At the back of a servo motor this shield guides the floating bearing and houses the resolver. Its datum is the housing's rear end, which is 100 mm square with recessed corners between 65 mm flats. It has an 88 mm bore and M5 threads 43.5 mm up and 25 mm right, seen from the shaft end, repeated each quarter turn.

Forward of the datum, a 40 × 12 mm bearing lies from 26 to 14 mm and must slide. A wave spring needs 2 mm behind it and pushes with 150 N; the radial load is 260 N. The resolver, 52 mm across, starts 9 mm forward. Its ears, 66 mm across, rest 7 mm forward under three M3 screws at 29.8 mm radius. An 8.1 × 2.4 mm plug and a 7 mm wide earth lug, 3.7 mm high at its barrel, must pass through from the winding, and the lug needs an M4 screw.

A cover closes the rear with a 68 mm spigot and four M4 screws on a 78 mm circle at 45°. Dust-tight and proof against water jets (IP65), 3,000 a year.

Two chambers back to back share one thin web: the bearing in front, the resolver behind. That shape suits a die casting in A380, pulled along the axis and then turned, so that bearing seat and resolver pilot run true.

The bearing seat is 40.02 mm, which lets the outer ring slide, and its boss has about 4 mm of wall. The web behind the spring is 2.8 mm thick. The resolver drops 2 mm into its 52 mm pilot, and its ears lie on the turned floor of a 68 mm chamber. The M4 earth hole is in the same floor, where the metal is bare.

Two cast windows, at least 4.1 × 11.1 mm, pass the plug and the lug. The rear plate is 5 mm thick with countersunk M5 holes. Cast bosses give the cover screws 8.5 mm of thread. An O-ring groove in the 5 mm register seals the housing joint.

The part in FreeCAD (millimetres):

```python
"""Rear shield.

z = 0 is the housing's rear end and Z points to the rear; X is up and Y is right, seen from the shaft end.
A station is a distance behind the flange face at the motor's front; the housing ends at station 115.
"""

import math
import FreeCAD as App
import Part
from FreeCAD import Vector

FRAME = 100
ARM_W = 65  # raised flat between two corner recesses
ARM_R = 3
RECESS_R = 8
BODY_END = 120
REAR_PLATE_T = 5
HOUSING_END = BODY_END - REAR_PLATE_T
FLANGE_D = 134
REAR_SCREW_AT = (43.5, 25)
PITCH = {2.5: 0.45, 3: 0.5, 4: 0.7, 5: 0.8, 6: 1}
CLEARANCE = {3: 3.4, 4: 4.5, 5: 5.5}
LEAD_IN = 0.5
PILOT_PLAY = 0.03
STOCK = 0.5  # on die-cast faces that are machined
DRAFT_OUT, DRAFT_IN = 1.5, 3
CAST_R = 1.5
RING_GROOVE_W = 2.1
RING_GROOVE_DEPTH = 1.2
REGISTER_L, REGISTER_WALL, RING_GROOVE_AT = 5, 3.5, 1.4
REAR_BORE = 88  # in the housing's rear end
REAR_BEARING = (17, 40, 12)
REAR_BEARING_AT = 89
REAR_BEARING_END = REAR_BEARING_AT + REAR_BEARING[2]
FLOAT_PLAY = 0.02
SPRING_ROOM = 2
REAR_BOSS_D, REAR_BOSS_AT, REAR_THROAT_D = 48, 88.5, 30
WEB_AT = REAR_BEARING_END + SPRING_ROOM
CHAMBER_D, CHAMBER_WALL, CHAMBER_FLOOR = 68, 3.2, 108
RESOLVER_D = 52
RESOLVER_AT = 106
RESOLVER_SCREW_AT = 29.8
RESOLVER_SCREW_ANGLE = 30
WINDOW_AT, WINDOW_SIZE = 30, (5, 12)  # wide enough for a plug or the earth lug
RESOLVER_WINDOW, EARTH_WINDOW = -30, 70  # angles from the top
EARTH_AT = 30
EARTH_ANGLE = 113
COVER_SCREW_AT, COVER_BOSS_D, COVER_TAP, COVER_DRILL = 39, 8.5, 8.5, 10
COVER_BOSS_AT = 107
SINK_D = 11.2  # ISO 10642 M5
ORIGIN, UP, DOWN = Vector(0, 0, 0), Vector(0, 0, 1), Vector(0, 0, -1)


def lean(height, angle):
    """How far a drafted wall moves in over its height."""
    return height * math.tan(math.radians(angle))


def polar(radius, angle):
    return radius * math.cos(math.radians(angle)), radius * math.sin(math.radians(angle))


def turned(point, angle):
    c, s = polar(1, angle)
    return point[0] * c - point[1] * s, point[0] * s + point[1] * c


def pinwheel(point):
    return [turned(point, 90 * k) for k in range(4)]


def outline(corners, z=0.0):
    """A closed wire through corners (u, v), or (u, v, radius) where a corner is rounded."""
    points = [Vector(c[0], c[1], z) for c in corners]
    count = len(points)
    starts, ends, arcs = [], [], []
    for i, corner in enumerate(corners):
        p = points[i]
        if len(corner) == 2:
            starts.append(p)
            ends.append(p)
            arcs.append(None)
            continue
        radius = corner[2]
        back = (points[i - 1] - p).normalize()
        ahead = (points[(i + 1) % count] - p).normalize()
        half = back.getAngle(ahead) / 2
        setback = radius / math.tan(half)
        start, end = p + back * setback, p + ahead * setback
        middle = p + (back + ahead).normalize() * (radius / math.sin(half) - radius)
        starts.append(start)
        ends.append(end)
        arcs.append(Part.Arc(start, middle, end).toShape())
    edges = []
    for i in range(count):
        if arcs[i]:
            edges.append(arcs[i])
        edges.append(Part.LineSegment(ends[i], starts[(i + 1) % count]).toShape())
    return Part.Wire(edges)


def revolved(corners):
    """A solid from a half section in (radius, z), revolved about Z."""
    wire = outline(corners).rotated(ORIGIN, Vector(1, 0, 0), 90)
    return Part.Face(wire).revolve(ORIGIN, UP, 360)


def ring(bore, outside, start, width):
    return revolved([(bore / 2, start), (outside / 2, start), (outside / 2, start + width), (bore / 2, start + width)])


def cross_corners(grow=0.0):
    """The body's outline: a square with four corner recesses."""
    far, near = FRAME / 2 + grow, ARM_W / 2 + grow
    quarter = [((far, near), ARM_R + grow), ((near, near), RECESS_R - grow), ((near, far), ARM_R + grow)]
    return [(*turned(p, 90 * k), r) for k in range(4) for p, r in quarter]


def window_corners(grow=0.0):
    u, v, r = (WINDOW_SIZE[0] - 1) / 2 + grow, (WINDOW_SIZE[1] - 1) / 2 + grow, 1.8 + grow
    return [(WINDOW_AT + u, -v, r), (WINDOW_AT + u, v, r), (WINDOW_AT - u, v, r), (WINDOW_AT - u, -v, r)]


def core_drill(d):
    return d - PITCH[d]


def through_hole(radius, point):
    return Part.makeCylinder(radius, FRAME, Vector(point[0], point[1], -FRAME / 2))


def rear(station):
    """z in the rear shield, whose z = 0 is the face that meets the housing."""
    return station - HOUSING_END


REAR_REGISTER_R = (REAR_BORE - PILOT_PLAY) / 2
REAR_SEAT_R = (REAR_BEARING[1] + FLOAT_PLAY) / 2
REAR_REGISTER = [(REAR_REGISTER_R - LEAD_IN, -REGISTER_L), (REAR_REGISTER_R, LEAD_IN - REGISTER_L), (REAR_REGISTER_R, 0)]
REAR_SEAT = [(REAR_SEAT_R + LEAD_IN, rear(REAR_BOSS_AT)), (REAR_SEAT_R, rear(REAR_BOSS_AT) + LEAD_IN), (REAR_SEAT_R, rear(WEB_AT)), (REAR_THROAT_D / 2, rear(WEB_AT))]
CHAMBER_BORE = [
    (CHAMBER_D / 2 + LEAD_IN, REAR_PLATE_T), (CHAMBER_D / 2, REAR_PLATE_T - 2 * LEAD_IN), (CHAMBER_D / 2, rear(CHAMBER_FLOOR)),
    (RESOLVER_D / 2 + 0.3, rear(CHAMBER_FLOOR)), (RESOLVER_D / 2, rear(CHAMBER_FLOOR) - 0.3), (RESOLVER_D / 2, rear(RESOLVER_AT) - 0.2),
    (REAR_THROAT_D / 2, rear(RESOLVER_AT) - 0.2)]
RESOLVER_SCREWS = [polar(RESOLVER_SCREW_AT, RESOLVER_SCREW_ANGLE + 120 * k) for k in range(3)]
COVER_SCREWS = pinwheel(polar(COVER_SCREW_AT, 45))


def is_boss_root(edge):
    """Whether an edge is where a cover screw's boss meets the cup, not the rim of the boss's end."""
    if isinstance(edge.Curve, Part.Circle) and abs(edge.Curve.Radius - COVER_BOSS_D / 2) < 1e-3:
        return False
    return any(
        all(math.hypot(v.X - x, v.Y - y) < COVER_BOSS_D / 2 + 0.5 for v in edge.Vertexes)
        for x, y in COVER_SCREWS)


def rear_shield_casting():
    """A cup that reaches into the housing: the bearing boss in front, the resolver's chamber behind."""
    nose, web, front, back = rear(REAR_BOSS_AT) - STOCK, rear(WEB_AT), -REGISTER_L - STOCK, REAR_PLATE_T + STOCK
    cup, hollow = CHAMBER_D / 2 + CHAMBER_WALL, REAR_BORE / 2 - REGISTER_WALL + 0.5
    seat, floor, pilot = REAR_BEARING[1] / 2 - 0.3, rear(CHAMBER_FLOOR) + STOCK, rear(RESOLVER_AT) + 0.3
    casting = Part.makeLoft([outline(cross_corners(), -STOCK), outline(cross_corners(-lean(back + STOCK, DRAFT_OUT)), back)], True, True)
    casting = casting.cut(through_hole(REAR_BORE / 2 - 1, (0, 0)))
    casting = casting.fuse(revolved([
        (seat, nose), (REAR_BOSS_D / 2, nose), (REAR_BOSS_D / 2 + lean(web - nose, DRAFT_OUT), web, CAST_R),
        (cup - lean(-web, DRAFT_OUT), web, CAST_R), (cup, 0.5, 1), (hollow - lean(REGISTER_L, 4.5), 0.5, 1), (hollow, front),
        (REAR_BORE / 2 + STOCK, front), (REAR_BORE / 2 + STOCK + lean(REGISTER_L, DRAFT_IN), -STOCK, 0.8), (REAR_BORE / 2 + 2.5, -STOCK), (REAR_BORE / 2, back),
        (CHAMBER_D / 2 - 0.3, back), (CHAMBER_D / 2 - 0.3 - lean(back - floor, DRAFT_IN), floor, 0.8),
        (RESOLVER_D / 2 - 0.3, floor), (RESOLVER_D / 2 - 0.6, pilot, 0.8), (REAR_THROAT_D / 2 - 0.3, pilot),
        (REAR_THROAT_D / 2 - 0.7, web - STOCK), (seat - lean(web - nose, 2.5), web - STOCK, 0.8)])).removeSplitter()
    # Bosses for the cover screws
    boss_l = 1 - rear(COVER_BOSS_AT)
    boss = Part.makeCone(COVER_BOSS_D / 2, COVER_BOSS_D / 2 + lean(boss_l, DRAFT_OUT), boss_l, Vector(-COVER_SCREW_AT, 0, rear(COVER_BOSS_AT)))
    casting = casting.fuse([boss.rotated(ORIGIN, UP, 45 + 90 * k) for k in range(4)]).removeSplitter()
    casting = casting.makeFillet(0.6, [e for e in casting.Edges if is_boss_root(e)])
    # Windows for the resolver's wires and for the earth lead
    height = floor - web + 1.5
    window = Part.makeLoft([outline(window_corners(), web - 1), outline(window_corners(lean(height, 4)), web - 1 + height)], True, True)
    return casting.cut([window.rotated(ORIGIN, UP, angle) for angle in (RESOLVER_WINDOW, EARTH_WINDOW)])


shield, out = rear_shield_casting(), FLANGE_D
# Inner side: bearing seat, register and its groove
nose = rear(REAR_BOSS_AT)
shield = shield.cut(revolved([(0, nose - 1), (out, nose - 1), (out, nose), *REAR_SEAT, (REAR_THROAT_D / 2, 0), (0, 0)]))
shield = shield.cut(revolved([(REAR_REGISTER[0][0], rear(COVER_BOSS_AT)), *REAR_REGISTER, (out, 0), (out, rear(COVER_BOSS_AT))]))
shield = shield.cut(ring(REAR_BORE - 2 * RING_GROOVE_DEPTH, REAR_BORE, -RING_GROOVE_AT - RING_GROOVE_W, RING_GROOVE_W))
# Rear side: face, chamber and the resolver's pilot
shield = shield.cut(revolved([(0, 10), (out, 10), (out, REAR_PLATE_T), *CHAMBER_BORE, (0, CHAMBER_BORE[-1][1])]))
for x, y in pinwheel(REAR_SCREW_AT):
    sink = Part.makeCone(SINK_D / 2, 0, SINK_D / 2, Vector(x, y, REAR_PLATE_T), DOWN)
    shield = shield.cut(through_hole(CLEARANCE[5] / 2, (x, y))).cut(sink)
for x, y in COVER_SCREWS:
    top = Vector(x, y, REAR_PLATE_T)
    shield = shield.cut(Part.makeCylinder(4 / 2, COVER_TAP, top, DOWN))
    shield = shield.cut(Part.makeCylinder(core_drill(4) / 2, COVER_DRILL, top, DOWN))
for point in RESOLVER_SCREWS:
    shield = shield.cut(through_hole(3 / 2, point))
shield = shield.cut(through_hole(4 / 2, polar(EARTH_AT, EARTH_ANGLE)))

result = shield.removeSplitter()
Part.show(result)
```
